Mist is drawn out of a grinding chamber through a round grille, 45.8 mm across, in its upright stainless back wall; a pipe of 47.8 mm bore follows. This part must stop flying spray from entering the grille and still let air pass freely. From the grille's centre on the wall's inner face, a turning chuck of 208 mm diameter has its axis 105 mm lower and 128 mm out from the wall. A 12.7 mm coolant pipe comes through the wall 62 mm to one side and 21 mm higher. Water and abrasive slurry hit the part all day. It is welded in, one per machine, 40 a year.

Spray flies straight while mist follows the air, so a shield that makes the air turn will part them. One strip of 1.9 mm stainless 304, 64 mm wide, is folded once into a roof and a front. The roof is TIG welded to the wall.

The front stands 22 mm out and hangs to 50.8 mm below the grille's centre, well past the grille's lower edge. It reaches 9 mm past the grille on each side. Bottom and sides stay open. With a 20.1 mm gap they give about 4400 mm², some 2.5 times the pipe's bore, so the baffle hardly throttles the air. Water runs down the front and off the lower edge. The roof is level, so some slurry settles on top of it, outside the air's way, and must be rinsed off when the chamber is cleaned. The front's lower edge clears the chuck by 15 mm. The bend's inner radius equals the sheet's thickness, and pickling cleans the welds.

The model, in build123d:

```python
"""Mist baffle. Hangs before the grille, so that spray drips back and only mist is drawn off."""

import math
from build123d import *

INOX = 1.9  # stainless
MIST_D = 50.8
BAFFLE_W = 64
BAFFLE_GAP = 22


def run(path, t=0, shift=0):
    """Lines and arcs along corners (u, v) or (u, v, radius), shift to their left. In sheet of thickness t a plain corner is a bend of inner radius t."""
    points = [Vector(*corner[:2]) for corner in path]
    ways = [(b - a).normalized() for a, b in zip(points, points[1:])]
    aside = [Vector(-way.Y, way.X) * shift for way in ways]
    edges, last = [], points[0] + aside[0]
    for k, corner in enumerate(path[1:-1]):
        turn = math.atan2(ways[k].cross(ways[k + 1]).Z, ways[k].dot(ways[k + 1]))
        radius = corner[2] if len(corner) > 2 else 2 * t if turn > 0 else t
        reach = radius * math.tan(abs(turn) / 2)
        start, end = points[k + 1] - ways[k] * reach + aside[k], points[k + 1] + ways[k + 1] * reach + aside[k + 1]
        edges.append(Edge.make_line(last, start))
        if radius:
            edges.append(Edge.make_tangent_arc(start, ways[k], end))
        last = end
    return [*edges, Edge.make_line(last, points[-1] + aside[-1])]


def folded(path, t):
    """The section of a bent sheet that lies to the left of its path."""
    near, far = run(path, t), run(path, t, t)
    return Face(Wire([*near, Edge.make_line(near[-1] @ 1, far[-1] @ 1), *far[::-1], Edge.make_line(far[0] @ 0, near[0] @ 0)]))


roof = MIST_D / 2 + 4
with BuildPart() as baffle:
    with BuildSketch(Plane.YZ):
        add(folded([(0, roof), (-BAFFLE_GAP, roof), (-BAFFLE_GAP, -MIST_D)], INOX))
    extrude(amount=BAFFLE_W / 2, both=True)

result = baffle.part
```
